Design the driven pulley on the hollow input shaft of a robot's forearm joint. Axial positions count from the middle plane of the belt.

- Belt: HTD 5M, 9 mm wide. The motor's pulley has 24 teeth and two flanges; the ratio is 7:3.
- Shaft: a tube of 75 mm outside and 57 inside, ending at 5.5 mm, with six M4 threads in its end on a 66 mm circle.
- A thin ball bearing, 75 × 95 × 10, sits on the tube with its near face at 24.5 mm. Its inner ring is 81 mm across and has to be clamped against the tube's shoulder.
- A cable tube of 55 mm, which doesn't spin with the shaft, runs through the middle.
- Peak torque 4.3 N·m, at up to 2,450 rpm.
- The casing leaves 104 mm in diameter, and 14 mm on the side away from the bearing.
- 200 a year.

The ratio gives 56 teeth, so the pulley is 88 mm across. At 4.3 N·m the belt pulls 4.3 / 0.0446 = 96 N, which 6061 bears easily while keeping the spinning mass low.

It is turned from hollow bar, and its grooves and holes are milled. The toothed rim is 11 mm wide for the 9 mm belt. It has no flanges, as the motor's pulley guides the belt.

The bore of 57 mm continues that of the shaft and leaves 1 mm all round the cable tube. A thin hub, 75 inside and 80 outside, slides over the shaft and centres the pulley. It ends at 24.5 mm and presses on the bearing's inner ring alone, so that six M4 screws through the body hold the pulley and clamp the bearing at once. For this the 75 mm bore goes 0.6 mm into the body, to 4.9 mm, and the shaft's end at 5.5 mm stays clear. If the body met the shaft's end just as the hub reaches the ring, a ring of 10 mm, which may be up to 0.15 mm narrower, would be loose by as much. The turned lengths of shaft and hub may each be out by 0.2 mm too; that makes 0.55 mm at worst, so the hub still bears first.

CAD program (FreeCAD, mm):

```python
"""J4 pulley. Its teeth are centred on z = 0, and its hub clamps the bearing."""

import math
import FreeCAD as App
import Part
from FreeCAD import Vector

CLEAR = {3: 3.4, 4: 4.5, 5: 5.5, 6: 6.6, 8: 9, 10: 11, 12: 13.5, 16: 18}


def ring_of(d, count, start=0):
    turns = [math.radians(start + 360 * k / count) for k in range(count)]
    return [(d / 2 * math.cos(t), d / 2 * math.sin(t)) for t in turns]


CASE_FLOOR = 95
J4_BELT_F = 70.5
J4_BORE = 57
BELT_PITCH = 5
PULLEY_W = 11
END_GAP = 0.6  # the body stands clear of the shaft's end, so that only the hub bears
GROOVE_W = 3
GROOVE_DEPTH = 2.2
PITCH_LINE = 0.57
J4_BELT = (85, 24, 56)
J4_PULLEY_SCREWS = ring_of(66, 6, 30)


def turned(section, edge):
    """Revolves the corners (diameter, height) about Z; edge breaks the outer square corners."""
    corners, points = [Vector(d / 2, 0, z) for d, z in section], []
    for k, p in enumerate(corners):
        back, on = corners[k - 1] - p, corners[(k + 1) % len(corners)] - p
        # the corners run anticlockwise, seen with x to the right and z up
        if on.x * back.z - on.z * back.x > 0:
            points += [p + v * (edge / v.Length) for v in (back, on)]
        else:
            points.append(p)
    face = Part.Face(Part.makePolygon(points + points[:1]))
    return face.revolve(Vector(0, 0, 0), Vector(0, 0, 1), 360)


def pulley_d(teeth):
    return round(teeth * BELT_PITCH / math.pi - 2 * PITCH_LINE, 2)


def grooves(teeth, start, end):
    """The first is centred on +x."""
    r, w = pulley_d(teeth) / 2, GROOVE_W / 2
    x = r - GROOVE_DEPTH + w
    a, b = Vector(x, w, start), Vector(x, -w, start)
    c, d = Vector(r + 1, -w, start), Vector(r + 1, w, start)
    floor = Part.Arc(a, Vector(x - w, 0, start), b).toShape()
    sides = [Part.makeLine(p, q) for p, q in ((b, c), (c, d), (d, a))]
    groove = Part.Face(Part.Wire([floor] + sides)).extrude(Vector(0, 0, end - start))
    return [groove.rotated(Vector(0, 0, 0), Vector(0, 0, 1), 360 * k / teeth) for k in range(teeth)]


d, half, hub = pulley_d(J4_BELT[2]), PULLEY_W / 2, CASE_FLOOR - J4_BELT_F
pulley = turned([(J4_BORE, -half), (d, -half), (d, half), (80, half), (80, hub), (75, hub), (75, half - END_GAP), (J4_BORE, half - END_GAP)], edge=0.4)
pulley = pulley.cut(grooves(J4_BELT[2], -half, half))
pulley = pulley.cut([Part.makeCylinder(CLEAR[4] / 2, PULLEY_W, Vector(x, y, -half)) for x, y in J4_PULLEY_SCREWS])

result = pulley
Part.show(result)
```
